A drone motor needs the outer ring that holds its magnets and closes their magnetic circuit. Heights are from the mounting face.

There are 42 magnets, each 9 high, 5 wide and 1.6 thick, bonded at z 10 to 19 with their backs on an 84.8 mm circle. Between neighbours the ring carries about 16 µWb. The stator inside is 81 mm across. Below, a fixed rim of 87.3 mm outside diameter ends at z = 8.5; leave a 0.5 mm running gap. From above comes an aluminium cap with an 84.88 mm spigot and an 87 mm flange that rests at z = 22.5.

The ring passes 3.3 N m to the cap at up to 4,440 rpm, from −20 °C to a hot motor. Rain strikes it and every gram counts. Yearly need: 1,500.

Magnetic flux sets the wall. At 1.1 mm it runs at 16 µWb/(1.1 × 9 mm²) = 1.6 T, about as much as plain steel carries well; a thicker wall would only add mass. That gives 87 mm outside, level with the cap. S355 tube is magnetic and wastes little metal in turning.

The bore is 84.8 mm, so the cap's spigot is 0.08 oversize and the ring goes on hot. A 0.3 mm lead-in at the top starts it.

At the bottom I leave a lip 1 mm high with an 82.6 mm bore. The magnets stand on it, and it covers 1.1 of their 1.6 mm ends, while still clearing the stator by 0.8. The lip begins at z = 9, which gives the running gap.

Steel would rust in rain, so the ring is painted black outside the bore. The bore itself stays free of paint for the shrink fit and the adhesive, which also seals it.

CAD program (CadQuery, mm):

```python
"""Rotor ring."""

import cadquery as cq

LEAD_IN = 0.3
RIM_TOP = 8.5
STATOR_D = 81
STACK_Z = 10.5
STACK_H = 8
ROTOR_D = 87
LIP_BORE = 82.6
LIP_CHAMFER = 0.7
EDGE_BREAK = 0.2
AIR_GAP, MAGNET_T, MAGNET_H, RUNNING_GAP, RING_TOP = 0.3, 1.6, 9, 0.5, 22.5
RING_BORE = STATOR_D + 2 * (AIR_GAP + MAGNET_T)
RING_Z = RIM_TOP + RUNNING_GAP
MAGNET_Z = STACK_Z + (STACK_H - MAGNET_H) / 2


def half_section(*corners):
    """The section of a turned piece, from its (diameter, height) corners."""
    return cq.Workplane("XZ").polyline([(d / 2, z) for d, z in corners]).close()


section = half_section(
    (LIP_BORE + 2 * LIP_CHAMFER, RING_Z), (ROTOR_D - 2 * EDGE_BREAK, RING_Z), (ROTOR_D, RING_Z + EDGE_BREAK), (ROTOR_D, RING_TOP),
    (RING_BORE + 2 * LEAD_IN, RING_TOP), (RING_BORE, RING_TOP - LEAD_IN), (RING_BORE, MAGNET_Z),
    (LIP_BORE, MAGNET_Z), (LIP_BORE, RING_Z + LIP_CHAMFER))
ring = section.revolve(360, (0, 0, 0), (0, 1, 0))

result = ring
```
